The battery box of a skate is a folded stainless tray whose front right corner is still open. Close it, and give the caster there a seat.

Datum: middle of the box's lower rear edge; x right, y rearward, z up.
- End wall: outside at x = 307, 2 thick, ends at y = −254, 76 high there.
- Instrument panel: front face at y = −243, reaching to x = 137.
- Floor: rises forward at 14° from y = −186.
- Caster bay: inner wall of the tray at x = 236, up to z = 28; the tray's floor ends at y = −180.
- Caster: M10 stem at x = 274, y = −222, bearing at z = 32; about 60 N, more over bumps.
- Latch: 26 wide, welded on the front at x = 198, z = 20 to 50.
- Lid: its hem hangs at y = −257.

Dirt should stay out. 300 a year.

Front wall, panel cheek, caster shelf and the back of the caster bay all meet here. I fold them from one blank of 2 mm 304 sheet, laser-cut. That leaves only the seams to the tray and round one small plate to be TIG welded.

The front wall stands at y = −256, 1 mm behind the lid's hem. It runs from the rising floor, 17 up, to 76, and gives the latch a flat face. Beside the panel a flange turns back 13 and closes the step to the panel's face.

Over the caster the wall starts higher and folds back into a shelf at z = 32, from x = 230 to 305. A 10.5 hole takes the stem, with room for a nut above. At its rear edge the shelf folds down to the tray's floor. This closes the back of the bay and stiffens the shelf where the caster pushes up. The tray's inner wall alone would leave gaps: 4 mm under the shelf, 4 to 6 at the front and up to 9 at the back. The caster would throw dirt through them into the box. So shelf and back reach in over that wall to x = 230, and a flat plate of the same 2 mm sheet stands under their edge, where the tray's floor is still flat. It runs from the front wall to the back of the bay and shuts off all these gaps. Its seams are less than 1 mm wide and are welded without a break, as is the slit beside the shelf's front fold. The seam on the floor is welded from inside the box, once the corner is in the tray.

The part in build123d (millimetres):

```python
"""Right corner."""

from math import radians, tan
from build123d import *

TRAY_T = 2
TRAY_X = 307
FRONT_Y = -256
FRONT_TOP = 76
RAMP_Y, RAMP = -186, 14
PANEL_X = 135
PANEL_Y = -243
POCKET_X, POCKET_Y, POCKET_Z = 236, -180, 32
SEAM = 0.5  # slit beside the shelf, and room under the dirt plate; both are welded shut
CASTER_X = 274
CASTER_Y = -222
CLEAR = {3: 3.4, 4: 4.5, 5: 5.5, 6: 6.6, 8: 9, 10: 10.5}


def ramp_z(y):
    """Height of the tray's underside on its ramp."""
    return (RAMP_Y - y) * tan(radians(RAMP))


def flange(corner, along, out, up, span, t, outline):
    """Folds a flange by 90 degrees. corner lies where the outer faces would meet, the bend covers span, and outline is the leg as (along, up)."""
    corner, along, out, up = map(Vector, (corner, along, out, up))
    with BuildSketch(Plane(corner + along * span[0] - out * 2 * t + up * 2 * t, x_dir=out, z_dir=up.cross(out))) as bend:
        Circle(2 * t)
        Circle(t, mode=Mode.SUBTRACT)
        Rectangle(2 * t, 2 * t, align=(Align.MIN, Align.MIN), mode=Mode.INTERSECT)
    extrude(bend.sketch, span[1] - span[0], dir=along)
    with BuildSketch(Plane(corner, x_dir=along, z_dir=along.cross(up))) as leg:
        with BuildLine():
            Polyline(*outline, close=True)
        make_face()
    extrude(leg.sketch, t, dir=-out)


def leg(a, b, t, height):
    """Outline of a plain leg from a to b."""
    return [(a, 2 * t), (b, 2 * t), (b, height), (a, height)]


t, foot, shelf = TRAY_T, ramp_z(FRONT_Y), (POCKET_X - 3 * TRAY_T, TRAY_X - TRAY_T)  # the shelf reaches in over the tray's inner wall
with BuildPart() as corner:
    with BuildSketch(Plane.XZ.offset(-FRONT_Y)):
        Polygon((PANEL_X + 2 * t, foot), (shelf[0] - SEAM, foot), (shelf[0] - SEAM, POCKET_Z + 3 * t), (shelf[0], POCKET_Z + 3 * t),
                (shelf[0], POCKET_Z + 2 * t), (shelf[1], POCKET_Z + 2 * t), (shelf[1], POCKET_Z + 3 * t), (TRAY_X, POCKET_Z + 3 * t),
                (TRAY_X, FRONT_TOP), (PANEL_X + 2 * t, FRONT_TOP), align=None)
    extrude(amount=-t)
    flange((PANEL_X, FRONT_Y, 0), (0, 0, 1), (-1, 0, 0), (0, 1, 0), (foot, FRONT_TOP), t,
           [(foot, 2 * t), (FRONT_TOP, 2 * t), (FRONT_TOP, PANEL_Y - FRONT_Y), (foot, PANEL_Y - FRONT_Y)])
    flange((0, FRONT_Y, POCKET_Z), (1, 0, 0), (0, 0, -1), (0, 1, 0), shelf, t, leg(*shelf, t, POCKET_Y - FRONT_Y - t))
    flange((0, POCKET_Y + t, POCKET_Z + t), (1, 0, 0), (0, 1, 0), (0, 0, -1), shelf, t,
           [(shelf[0], 2 * t), (shelf[1], 2 * t), (shelf[1], POCKET_Z - t), (shelf[1] - t, POCKET_Z), (shelf[0], POCKET_Z)])
    with BuildSketch(Plane.YZ.offset(shelf[0])):  # the dirt plate, from floor to shelf
        Polygon((FRONT_Y, foot + t + SEAM), (RAMP_Y, t + SEAM), (POCKET_Y, t + SEAM), (POCKET_Y, POCKET_Z - t), (POCKET_Y - t, POCKET_Z),
                (FRONT_Y + 2 * t, POCKET_Z), (FRONT_Y, POCKET_Z - SEAM), align=None)
    extrude(amount=t)
    with Locations((CASTER_X, CASTER_Y, POCKET_Z)):
        Hole(CLEAR[10] / 2, depth=t + 1)

result = corner.part
```
